The rotor of a robot mower's cutting deck carries three swinging blades at 2,800 rpm.

Datum: spindle axis at the blades' underside; z up, in mm.

- Blades: 35 x 18 x 0.6, 2.5 g each, with the eye 8.5 from one end. They pivot on a radius of 73 on M4 shoulder screws entered from below, and must be able to fold right back. Each pulls outward with 18 N.
- Hub: flange 44 across, with its lower face at z 4, and a neck 18 across below it. Three M4 threads on a radius of 16.5.
- The hub's centre screw reaches down to z −2.6 and must not touch the ground.
- The shield's roof is at z 14. Its gussets begin at a radius of 86.
- Motor torque peaks at 0.3 N m.
- Owners renew blades often, so the threads must last.
- 30,000 a year.

Stiffness at low mass is what a spinning disc needs, so it is injection moulded in glass-filled nylon: a 3 mm plate, 166 mm across, with six ribs and a rim standing 3 mm above it. Three of the ribs run straight out to the blade pivots and take their 18 N pull. The disc clears the shield's gussets by 3 mm.

Each pivot has an 11.2 mm boss with a 5.6 mm hole for a brass M4 insert, since a thread cut in plastic would wear out with the blade changes. The bosses end at z 10, 4 mm under the roof.

The underside is flat at z 1 from the centre dome outward, so a blade that hits a stone can fold back beneath it. The dome covers the hub's screw with 1.1 mm to spare and reaches z −6, so that it meets a bump before the blades do. An 18.2 mm seat centres the disc on the hub's neck.

The model, in CadQuery:

```python
"""Blade disc."""

import math
import cadquery as cq

WALL = 3  # of the disc's plate
RIB = 1.8
BLADE_INSERT = (4, 5.6, 6)
BLADE_PIVOT_R = 73
BLADES = 3
DISC_R, DISC_Z, DISC_SCREW_R = 83, 1, 16.5
HUB_D = 44
HUB_NECK = 18


def tan(degrees):
    return math.tan(math.radians(degrees))


def polar(radius, degrees):
    return radius * math.cos(math.radians(degrees)), radius * math.sin(math.radians(degrees))


def holes(points, d, z0, z1):
    return cq.Workplane("XY", origin=(0, 0, z0)).pushPoints(points).circle(d / 2).extrude(z1 - z0)


DISC_SCREWS = [polar(DISC_SCREW_R, 60 + k * 120) for k in range(3)]
BLADE_ANGLES = [k * 360 / BLADES for k in range(BLADES)]

top = DISC_Z + WALL
disc = (
    cq.Workplane("XZ")
    .polyline([(0, -6), (7, -6), (10.6, -3.6), (11.4, DISC_Z), (DISC_R, DISC_Z), (DISC_R - 0.1, top + 3), (DISC_R - 2.1, top + 3), (DISC_R - 2.2, top),
               (HUB_NECK / 2 + 0.1, top), (HUB_NECK / 2 + 0.05, DISC_Z), (8.4, -2.4), (6.4, -3.7), (0, -3.7)])
    .close()
    .revolve(360, (0, 0, 0), (0, 1, 0))
)  # its dome skids over the ground first

# An upright rib along x, thick at its tip, with draft
start, end = HUB_D / 2 + 1, DISC_R - 1
grow = 4 * tan(0.6)
rib = (
    cq.Workplane("XY", origin=((start + end) / 2, 0, top + 3))
    .rect(end - start, RIB)
    .workplane(offset=-4)
    .rect(end - start + 2 * grow, RIB + 2 * grow)
    .loft(ruled=True)
)
for a in range(0, 360, 60):
    disc = disc.union(rib.rotate((0, 0, 0), (0, 0, 1), a))

pivots, (_, hole, deep) = [polar(BLADE_PIVOT_R, a) for a in BLADE_ANGLES], BLADE_INSERT
posts = (
    cq.Workplane("XY", origin=(0, 0, top - 1))
    .pushPoints(pivots)
    .circle(hole + 7 * tan(0.7))
    .extrude(7, taper=0.7)
)
disc = (
    disc.union(posts)
    .cut(holes(pivots, hole, DISC_Z, DISC_Z + deep + 1))
    .cut(holes(DISC_SCREWS, 4.5, DISC_Z, top))
)

result = disc
```
